Grit and drips fall from a conveyor belt onto a robot's electronics. Design what catches them. 120 a year.

It lies on a flat steel plate with a window of 330 x 490 mm, x by y, centred on the datum. The plate has M5 threads at (0, ±236), on two small pads that reach into the window. Two foot bars, 6 mm high, cross the plate, with their inner faces at x = ±180. Screw heads of 10 mm diameter, 6 high, stand on it at x = -150, 0, 150 and y = ±275, and a cover 10 mm high begins at y = ±329. The pedestal's side skins stand at y = ±328 and come off for service. The piece must then slide out sideways for cleaning, with the conveyor still in place. There is 100 mm free above the plate.

The load is only dirt and a little spilt liquid. The robot has a mass limit, so spare the grams.

A shallow tray is enough: it has to cover the window, keep liquid in, and pass between the foot bars. Aluminium 5052 of 1.2 mm bends without cracking, needs no paint and is light.

The tray measures 356 x 532 mm. That overlaps the window by 13 mm at the ends and 21 at the sides, and leaves 2 mm to each foot bar and 4 to the screw heads. Lifted a little more than 10 mm, it clears heads and cover and comes out sideways. All four edges are turned up 15 mm. The lips stop short of the corners to let the brake fold them, and the small openings are sealed with polyurethane. A deep-drawn tray would need no sealing, but 120 a year do not justify the tool.

Two 5.5 mm holes take the M5 screws. With so little load, two are enough, and both can be reached from the open sides. But they pierce the tray's floor, and past bare screw heads spilt liquid can creep through them and off the pads, down onto the electronics. So each screw has a washer with a bonded rubber face, 14 mm across, under its head, which presses the rubber onto the floor all round the hole.

CAD program (CadQuery, mm):

```python
"""Deck pan. It covers the top plate's window, catches what falls from the belt, and comes out at the pedestal's side."""

import cadquery as cq

DECK_PAN, PAN_T, PAN_LIP, PAN_SCREW_Y = (356, 532), 1.2, 15, 236
SIDES = (1, -1)
CLEAR = {3: 3.4, 4: 4.5, 5: 5.5, 6: 6.6, 8: 9, 10: 11}


def bent(plane, half, t):
    """The section of a bent sheet: a floor with a lip turned up at each end."""
    r = 2 * t  # outside of the bend; the inside is t
    return (
        cq.Workplane(plane)
        .moveTo(-half, PAN_LIP)
        .lineTo(-half, r)
        .tangentArcPoint((r, -r))
        .lineTo(half - r, 0)
        .tangentArcPoint((r, r))
        .lineTo(half, PAN_LIP)
        .lineTo(half - t, PAN_LIP)
        .lineTo(half - t, r)
        .tangentArcPoint((-t, -t))
        .lineTo(-half + r, t)
        .tangentArcPoint((-t, t))
        .lineTo(-half + t, PAN_LIP)
        .close()
    )


def pan(length, width):
    """A sheet with its four edges turned up. The corners are sealed with polyurethane, and lie clear of all electrics."""
    along = bent("XZ", length / 2, PAN_T).extrude(width / 2 - 3 * PAN_T, both=True)
    across = bent("YZ", width / 2, PAN_T).extrude(length / 2 - 3 * PAN_T, both=True)
    return along.union(across)


result = (
    pan(*DECK_PAN)
    .faces("<Z")
    .workplane(origin=(0, 0, 0))
    .pushPoints([(0, s * PAN_SCREW_Y) for s in SIDES])
    .hole(CLEAR[5])  # sealed by a rubber-faced washer, 14 across, under each screw's head
)
```
